Two rigid cage pieces of a flying ball face each other with round prongs on one line, and this part joins them so that the joint bends in a crash and springs back. The prongs are 4.25 mm in diameter, thickening to 5 mm over the last 1.5 mm at their roots; their tips are 4 mm apart, and the shoulders behind them, 6 mm across, are 31 mm apart. It must hold without glue, come off by hand, and be cheap enough to use 600 a year.

Polyurethane pneumatic tube does this job as it is sold: it is soft, tough and made to a steady bore. The only work is a square cut against a length stop.

The 4 mm bore stretches by 0.25 mm, or 6%, over each prong, and by 1 mm at its root, and that grip is the whole fastening. It should let go at about 40 N, which has to be tried on the tube that is bought. The tube is 6 mm outside, like the shoulders, and its ends, spread a little over the roots, cover them fully.

At 31 mm the tube fills the space between the shoulders and fixes the distance between the two pieces. Each prong takes up 13.5 mm of it. The 4 mm left empty in the middle is where the joint bends.

The part in CadQuery (millimetres):

```python
"""Sleeve."""

import cadquery as cq

SLEEVE_D, SLEEVE_BORE, SLEEVE_L = 6, 4, 31  # polyurethane tube 4 x 6

sleeve = (
    cq.Workplane("XY")
    .circle(SLEEVE_D / 2)
    .circle(SLEEVE_BORE / 2)
    .extrude(SLEEVE_L / 2, both=True)
)

result = sleeve
```
